A rocking clamp has to hold the blade of a small plane against an 80 N push, using finger torque only. It turns on a 3 mm dowel between cheeks 27.4 mm apart; the blade's top passes 7.46 mm below the dowel's axis, measured square to the blade, and its bevel begins 7.5 mm ahead of that foot. Behind the dowel the part carries an M8 x 1.25 screw that leans 30° toward the nose, its axis 21.6 mm from the dowel's; the screw's ball ends 26.1 mm back and 5.5 mm above the blade, in a 13.5 mm pad that must lift at least 2.5 mm to free the blade. The screw presses with 290 N, shavings must get out ahead of the clamp, and the hand rests on it. Build rate: 1,500 a year.

What matters is leverage. The ball acts 26 mm behind the dowel and the nose about 5.7 mm ahead, so 290 N at the pad becomes about 1,300 N at the nose.

I mill the cap from 6061-T6 bar and anodise it. It is 26.8 mm wide, to clear the cheeks, and 6.5 thick. It leans 30° from the blade, square to the screw.

A heel 1 mm deep under the nose lengthens the land on the blade to 3.6 mm, from 3.9 to 7.6 mm ahead of the dowel's foot. It thus presses just behind the bevel and still bears when the blade is drawn back. The nose's upper side is cut at 45° so shavings slide off.

Under the tail a boss, 14 across and 2.5 deep, brings the M8 thread to 9 mm. The pad can still rise 5.7 mm before it meets the boss.

The dowel's bore is reamed to 3.05 so the cap rocks freely. Facets at 45° round the tail and along the sides take off the corners under the palm.

The model, in CadQuery:

```python
"""Lever cap."""

from math import cos, radians, sin, sqrt
import cadquery as cq

BREAK = 0.3
M8 = 8
BODY_W = 33
BED_ANGLE = 12
EDGE_X = 9.5
PIVOT_Z = 12.2
PIVOT_FREE = 3.05
BLADE_W = 26.8
BLADE_T = 2.5
CAP_LEAN, CAP_T, CAP_TOP, CAP_NOSE, CAP_FACET, CAP_TAPER = 30, 6.5, 3, 4.6, 5.5, 10
CAP_TAIL_X, CAP_TAIL_R, CAP_SCREW_X = -16, 17, -21.6
CAP_BOSS_D, CAP_BOSS_H = 14, 2.5  # lengthens the thread under the cap
HEEL_X, HEEL_H = 6, 1  # carries the nose's land back to 8 behind the edge, well past the bevel
BED = cq.Location((EDGE_X, 0, 0), (0, 1, 0), BED_ANGLE)
CAP = cq.Location((0, 0, PIVOT_Z), (0, 1, 0), BED_ANGLE + CAP_LEAN)
BLADE_FACE = cq.Plane(CAP.inverse * BED * cq.Location((0, 0, BLADE_T)))  # the blade's top, in the cap's frame
TRIM = 100  # size of the blocks that trim the cap


def round_tailed(tail, radius, front, tail_width):
    """A strip that is square and as wide as the cutting edge at the front, and rounded at the tail."""
    corner = tail + radius - sqrt(radius**2 - tail_width**2 / 4)
    return (
        cq.Workplane("XY")
        .moveTo(corner, -tail_width / 2)
        .lineTo(front, -BLADE_W / 2)
        .lineTo(front, BLADE_W / 2)
        .lineTo(corner, tail_width / 2)
        .threePointArc((tail, 0), (corner, -tail_width / 2))
        .close()
    )


CAP_OUTLINE = round_tailed(CAP_TAIL_X - CAP_TAIL_R, CAP_TAIL_R, CAP_NOSE + CAP_T, BLADE_W)

cap = CAP_OUTLINE.extrude(CAP_T).translate((0, 0, CAP_TOP - CAP_T))

# 45 degree facets: round the tail, across the nose, and along each side, where they run out at the nose
tail_facet = (
    cq.Workplane("YZ", origin=(CAP_TAIL_X, 0, 0))
    .polyline([
        (CAP_TAIL_R - CAP_FACET - 1, CAP_TOP + 1),
        (CAP_TAIL_R + 1, CAP_TOP - CAP_FACET - 1),
        (CAP_TAIL_R + 1, CAP_TOP + 1),
    ])
    .close()
    .revolve(180, (0, 0, 0), (0, 1, 0))
)
cap = cap.cut(tail_facet)
nose_facet = cq.Plane(origin=(CAP_NOSE, 0, CAP_TOP), normal=(1, 0, 1))
cap = cap.cut(cq.Workplane(nose_facet).rect(TRIM, TRIM).extrude(TRIM))
for side in (-1, 1):
    outward = (-sin(radians(CAP_TAPER)), side * cos(radians(CAP_TAPER)), 1)
    side_facet = cq.Plane(origin=(CAP_NOSE, side * BLADE_W / 2, CAP_TOP), normal=outward)
    cap = cap.cut(cq.Workplane(side_facet).rect(TRIM, TRIM).extrude(TRIM))

# The heel, and the land that presses on the blade
heel = cq.Workplane("XY", origin=(HEEL_X, 0, CAP_TOP - CAP_T - HEEL_H)).box(
    CAP_NOSE + CAP_T - HEEL_X, BLADE_W, HEEL_H, centered=(False, True, False)
)
cap = cap.union(heel).cut(cq.Workplane(BLADE_FACE).rect(TRIM, TRIM).extrude(-TRIM))

pivot = cq.Workplane("XZ").circle(PIVOT_FREE / 2).extrude(BODY_W / 2, both=True)
boss = (
    cq.Workplane("XY", origin=(CAP_SCREW_X, 0, CAP_TOP - CAP_T))
    .circle(CAP_BOSS_D / 2)
    .extrude(-CAP_BOSS_H)
)
cap = (
    cap.cut(pivot)
    .union(boss)
    .faces(">Z")
    .workplane(origin=(CAP_SCREW_X, 0, CAP_TOP))
    .cskHole(M8, M8 + 2 * BREAK, 90)
)

result = cap
```
